The tiller of a pedestrian truck is a 40 × 60 mm steel tube that swings 80° on a cross pin. It needs a lug on each 60 mm-apart side to hang it on the pin. One of them must also tell a switch when the tiller is in its driving range.

- Datum: the pin's axis. The tube starts 22 mm above it.
- Each lug holds a flanged bush, 20 mm outside and 5 mm long, with a 0.9 mm flange.
- Bracket cheeks stand 6.5 mm outside the tube's sides; the bracket's floor is 55 mm below the axis.
- Upright, the tiller leans back 8°. An inductive switch straight below the pin, 29 to 55 mm down, stands between the lugs and looks sideways at one of them across a 1.5 mm gap. It must see steel from 15° to 45° of further swing only.
- The tube's own 40 mm-apart faces meet the end stops.
- Hinge load 1.7 kN per lug. 80 a year.

The cheeks settle the thickness. Of the 6.5 mm beside the tube, the bush's flange takes 0.9 mm, so 5 mm plate leaves 0.6 mm of running gap and matches the bush's length.

The lug is laser-cut from S235 and welded to the tube, which it overlaps by 33 mm. The bush is pressed in, and a laser-cut hole is too rough a fit for that. So the hole is cut at 19.5 mm, and after welding both lugs are reamed in line to the 20 mm drawn, H7. Where it overlaps the tube, the lug stays within 18 mm of the centre line, behind the tube's faces at 20 mm, so the tube meets the stops first. Beside the 20 mm hole 8 mm of steel remain each way: 1.7 kN / (2 × 8 × 5) = 21 MPa.

The tail is the switch's target. Its edges are radial and 30° apart, which gives a 30° window at any radius. Its middle stands 38° behind straight down. With the 8° lean, it passes the switch at 30° of swing, so the window is 15° to 45°. The tip passes about 6 mm above the bracket's floor. Both lugs have the tail, so there is only one part to cut.

The part in CadQuery (millimetres):

```python
"""Tiller lug."""

from math import cos, radians, sin
import cadquery as cq

SIDES = (-1, 1)
PLATE = 5
TAIL_R = 48
TAIL_ANGLE = 38
TAIL_HALF = 15


def heading(angle):
    return cq.Vector(cos(radians(angle)), sin(radians(angle)), 0)


def make_tiller_lug():
    """Drawn flat: the pin's axis is z, y runs up the tube and -x is the rear.
    Its tail is a vane with radial edges, 16 to 24 wide where it passes the switch."""
    first, second = (heading(270 - TAIL_ANGLE + s * TAIL_HALF) for s in SIDES)
    root, tip = 22, TAIL_R / cos(radians(TAIL_HALF))
    tail = [(way.x * r, way.y * r) for way, r in ((first, root), (first, tip), (second, tip), (second, root))]
    return (
        cq.Workplane("XY")
        .polyline([(14, 55), (-14, 55), (-18, 5), *tail, (10, -18), (18, -8), (18, 15)])
        .close()
        .extrude(PLATE)
        .edges("|Z").edges(">Y").fillet(5)
        .edges("|Z").edges(cq.selectors.BoxSelector((-50, -50, -1), (-5, -10, PLATE + 1))).fillet(3)
        .edges("|Z").edges(cq.selectors.BoxSelector((5, -20, -1), (20, -5, PLATE + 1))).fillet(10)
        .faces(">Z").workplane(origin=(0, 0, 0)).hole(20)
    )


result = make_tiller_lug()
```
